Upper cover and mount of a micro servo, 100,000 a year. Sizes in mm; z from the servo's underside, y from the body's centre.

- Sits at z 15.0 on a spigot 9.8 x 20.1 x 0.8. Four 1.2 tapping screws at x ±4.8, y ±9.9 reach z 19.
- Host: opening 23 x 13, mounting face at z 16.3, two M2 screws 27.7 apart.
- Output axis, y 5.25: bearing 5 x 8 x 2 from z 24.7, with 100 N sideways and 5 N upward. The horn starts at z 28.5.
- Gear pin 1.2 across at y -0.45, top at z 26.3. The gear on it, 3.54 across, ends at z 24.6.
- Wheels up to 9.36 across turn on both axes below z 20.3.
- The output gear has stop shoulders of radius 4.6, z 20.7 to 24.5, their faces 82 degrees either side of +y at mid travel; radius 3.4 between them. Stop it at ±70 degrees, at 0.31 N m.
- A 10.2 x 6.1 label goes on top.

One piece has to mount the servo, hold a bearing and stop the output, so it is moulded in polycarbonate, which is tough and takes self-cut threads. The mould parts under the tabs, and the walls have 0.6 degrees of draft.

The stop is a block 24 degrees wide with an inner radius of 4.05 mm. The shoulders overlap it by 0.5 to 0.55 mm over 3.8 mm of height. At 0.31 N m they press with 72 N, or 36 MPa on average; the draft makes the block's upper end touch first.

The roof is low over the motor and rises only where the gears need it, in a turret 11.6 mm across and a lobe over the pin. The bearing is a light press in a 7.98 mm seat. Above it a lip, 0.7 mm thick at its root, takes the upward pull; a low ring thickens its inner part. A blind socket holds the pin's top.

The screws get 4 mm of depth in 0.95 mm pilot holes. The tabs are 2.1 mm thick and cored by four pockets, and their screw holes are slotted outward.

CAD program (CadQuery, mm):

```python
"""Top cover."""

from math import cos, radians, sin
import cadquery as cq

BODY_L = 22.4
BODY_H = 22.8
UPPER_SEAM = 15.0
COVER_W, COVER_R = 12.2, 0.4
DRAFT = 0.6
LEAD_IN = 0.2
SCREW_X, SCREW_Y = 4.8, 9.9
SCREW_HOLE_D, SCREW_PILOT_D, SCREW_PILOT_DEPTH = 1.4, 0.95, 5.0
SCREW_PLACES = [(sx * SCREW_X, sy * SCREW_Y) for sy in (-1, 1) for sx in (-1, 1)]
OUTPUT_Y = 5.25
PIN_CENTRES = 5.7
PIN_Y = OUTPUT_Y - PIN_CENTRES
CEILING_Z = 24.7
WHEEL_Z = {1: 16.1, 2: 17.15, 3: 18.5, 4: 20.7}  # undersides
GEAR_PLAY = 0.012  # of the compound gears, 0.01 to 0.02: bores sized to H6 before hardening, on axles ground to h5
PIN_BORE = 1.21
BREAK = 0.1
GEAR_PIN_D = PIN_BORE - GEAR_PLAY
UPPER_BEARING = (5.0, 8.0, 2.0, 5.8)  # MR85, open
BLOCK_ANGLE = 24
BLOCK_R = 4.05
TAB_Z, TAB_T, TAB_SPAN = 16.3, 2.1, 31.6
PARTING_STEP, EDGE_R = 0.05, 0.15
MOUNT_PITCH, MOUNT_D, MOUNT_SLOT = 27.7, 2.1, 1.1  # M2 mounting screws
POCKET_X, POCKET_Y, POCKET_D, POCKET_DEPTH, MARK_DEPTH = 3.6, 13.4, 2.4, 1.0, 0.1
TURRET_D, TURRET_Z, TURRET_BEVEL = 11.6, 27.4, 0.25
LOBE_Y, LOBE_D, LOBE_BLEND_R = -0.6, 5.6, 0.4
RING_D, RING_H, OPENING_D = 7.6, 0.3, 5.2
DIMPLE_Y, DIMPLE_D, DIMPLE_DEPTH, PIP_D, PIP_H = -0.15, 2.1, 0.3, 0.7, 0.1
LABEL_Y = -7.4
PANEL_W, PANEL_L, PANEL_R, PANEL_DEPTH = 10.8, 6.6, 0.3, 0.15  # the recess in which the label lies
EJECTOR_X, EJECTOR_Y, EJECTOR_D = 3.7, -1.0, 1.6  # marks under the roof, beside the lobe
ROOM_W, ROOM_L, POST_R, ROOF = 9.9, 20.2, 1.5, 1.2
WHEEL_ROOM_D, PINION_ROOM_D, SOCKET_DEPTH = 9.5, 3.9, 1.7
RELIEF_D, RELIEF_H = 6.2, 0.1  # clears the bearing's inner ring
BEARING_SEAT_D = UPPER_BEARING[1] - 0.02  # a light press fit


def level(z):
    return cq.Workplane("XY", origin=(0, 0, z))


def polar(radius, angle):
    return radius * cos(angle), radius * sin(angle)


def turned(place, *points):
    """A round solid standing on the given place, from the (radius, height) points of its outline."""
    outline = [(0, points[0][1]), *points, (0, points[-1][1])]
    return cq.Workplane("XZ", origin=place).polyline(outline).close().revolve(360, (0, 0), (0, 1))


def rounded(width, length, radius):
    return cq.Sketch().rect(width, length).vertices().fillet(radius)


def wedge(radius, angle, toward):
    """A slice of a disc, angle wide, whose middle points toward the given direction; both in degrees."""
    ends = [polar(radius, radians(toward + k * angle / 2)) for k in (-1, 0, 1)]
    return cq.Sketch().segment((0, 0), ends[0]).arc(*ends).close().assemble()


def deck_plan(play=0.0):
    """The gear room of the top cover, between its four screw posts; less play, the spigot of the middle case."""
    return (
        cq.Sketch()
        .rect(ROOM_W - 2 * play, ROOM_L - 2 * play)
        .push(SCREW_PLACES)
        .circle(POST_R + play, mode="s")
        .reset()
        .clean()
        .vertices()
        .fillet(COVER_R - play)
    )


def turret_plan():
    """The turret over the output and the lobe over the gear pin, blended where they meet."""
    plan = cq.Sketch()
    for y, d in ((OUTPUT_Y, TURRET_D), (LOBE_Y, LOBE_D)):
        turn = -90 if y > 0 else 90
        plan = plan.push([cq.Location(cq.Vector(0, y, 0), cq.Vector(0, 0, 1), turn)]).circle(d / 2)
    return plan.reset().clean().vertices("<X or >X").fillet(LOBE_BLEND_R)


def top_room():
    """All that the mould's core forms in the top cover."""
    bearing_r, seat_h = BEARING_SEAT_D / 2, UPPER_BEARING[2]
    roof_z = BODY_H - ROOF
    room = level(UPPER_SEAM).placeSketch(deck_plan()).extrude(roof_z - UPPER_SEAM, taper=DRAFT)
    wheel_plan = (
        cq.Sketch()
        .push([(0, OUTPUT_Y)])
        .circle(WHEEL_ROOM_D / 2)
        .push([(0, PIN_Y)])
        .circle(PINION_ROOM_D / 2)
        .reset()
        .clean()
    )
    room = room.union(level(roof_z).placeSketch(wheel_plan).extrude(CEILING_Z - roof_z, taper=DRAFT))
    room = room.union(
        level(roof_z)
        .pushPoints([(-EJECTOR_X, EJECTOR_Y), (EJECTOR_X, EJECTOR_Y)])
        .circle(EJECTOR_D / 2)
        .extrude(MARK_DEPTH)
    )
    # Bearing seat, relief and shaft opening
    room = room.union(
        turned(
            (0, OUTPUT_Y, CEILING_Z),
            (bearing_r + LEAD_IN, 0),
            (bearing_r, LEAD_IN),
            (bearing_r, seat_h),
            (RELIEF_D / 2, seat_h),
            (RELIEF_D / 2, seat_h + RELIEF_H),
            (OPENING_D / 2, seat_h + RELIEF_H),
            (OPENING_D / 2, TURRET_Z + RING_H - CEILING_Z),
        )
    )
    # Stop block, drafted toward its foot
    draft = 0.045
    block_h = CEILING_Z + LEAD_IN - WHEEL_Z[4]
    block_plan = wedge(WHEEL_ROOM_D / 2 + 2 * LEAD_IN, BLOCK_ANGLE, 90)
    block = (
        level(WHEEL_Z[4])
        .placeSketch(
            block_plan.moved(cq.Location(cq.Vector(0, OUTPUT_Y + 4 * draft, 0))),
            block_plan.moved(cq.Location(cq.Vector(0, OUTPUT_Y, block_h))),
        )
        .loft()
        .cut(turned((0, OUTPUT_Y, WHEEL_Z[4]), (BLOCK_R + draft, 0), (BLOCK_R, block_h)))
    )
    room = room.cut(block)
    # Socket of the gear pin
    room = room.union(
        turned(
            (0, PIN_Y, CEILING_Z),
            (GEAR_PIN_D / 2 + BREAK, 0),
            (GEAR_PIN_D / 2, LEAD_IN),
            (GEAR_PIN_D / 2, SOCKET_DEPTH),
        )
    )
    # Pilot holes of the case screws
    for x, y in SCREW_PLACES:
        room = room.union(
            turned(
                (x, y, UPPER_SEAM),
                (SCREW_HOLE_D / 2, 0),
                (SCREW_PILOT_D / 2, 2 * LEAD_IN),
                (SCREW_PILOT_D / 2, SCREW_PILOT_DEPTH),
            )
        )
    # Pockets that core out the tabs
    return room.union(
        level(TAB_Z)
        .rarray(2 * POCKET_X, 2 * POCKET_Y, 2, 2)
        .circle(POCKET_D / 2)
        .extrude(POCKET_DEPTH, taper=2 * DRAFT)
    )


width, length = COVER_W - 2 * PARTING_STEP, BODY_L - 2 * PARTING_STEP
room = top_room()

# Mounting tabs
cover = (
    level(TAB_Z)
    .placeSketch(rounded(width, TAB_SPAN, COVER_R))
    .extrude(TAB_T, taper=DRAFT)
    .faces(">Z")
    .edges()
    .fillet(EDGE_R)
)
# Gear box
cover = cover.union(
    level(TAB_Z)
    .placeSketch(rounded(width, length, COVER_R))
    .extrude(BODY_H - TAB_Z, taper=DRAFT)
    .faces(">Z")
    .edges()
    .fillet(EDGE_R / 2)
)
# Skirt below the parting line
cover = cover.union(
    level(TAB_Z)
    .placeSketch(rounded(COVER_W, BODY_L, COVER_R + PARTING_STEP))
    .extrude(UPPER_SEAM - TAB_Z, taper=DRAFT)
)
# Turret and lobe, with bevelled rims
cover = cover.union(
    level(BODY_H)
    .placeSketch(turret_plan())
    .extrude(TURRET_Z - TURRET_BEVEL - BODY_H, taper=DRAFT)
    .faces(">Z")
    .wires()
    .toPending()
    .extrude(TURRET_BEVEL, taper=45)
)
cover = cover.union(turned((0, OUTPUT_Y, TURRET_Z), (RING_D / 2, 0), (RING_D / 2 - RING_H, RING_H)))
dimple_place = (0, DIMPLE_Y, TURRET_Z - DIMPLE_DEPTH)
cover = cover.cut(
    turned(dimple_place, (DIMPLE_D / 2 - DIMPLE_DEPTH / 2, 0), (DIMPLE_D / 2, DIMPLE_DEPTH))
).union(turned(dimple_place, (PIP_D / 2, 0), (PIP_D / 2 - PIP_H, PIP_H)))
# Label recess, and the pockets' marks on top of the tabs
cover = cover.cut(
    cq.Workplane("XY", origin=(0, LABEL_Y, BODY_H))
    .placeSketch(rounded(PANEL_W, PANEL_L, PANEL_R))
    .extrude(-PANEL_DEPTH)
)
cover = cover.cut(
    level(TAB_Z + TAB_T)
    .rarray(2 * POCKET_X, 2 * POCKET_Y, 2, 2)
    .circle(POCKET_D / 2)
    .extrude(-MARK_DEPTH)
)
# Mounting holes, slotted outward
cover = cover.cut(
    level(TAB_Z)
    .pushPoints([(0, -MOUNT_PITCH / 2), (0, MOUNT_PITCH / 2)])
    .circle(MOUNT_D / 2)
    .extrude(TAB_T, taper=-DRAFT)
)
cover = cover.cut(
    level(TAB_Z)
    .pushPoints([(0, -(TAB_SPAN - 1) / 2), (0, (TAB_SPAN - 1) / 2)])
    .rect(MOUNT_SLOT, 2)
    .extrude(TAB_T, taper=-DRAFT)
)

result = cover.cut(room)
```
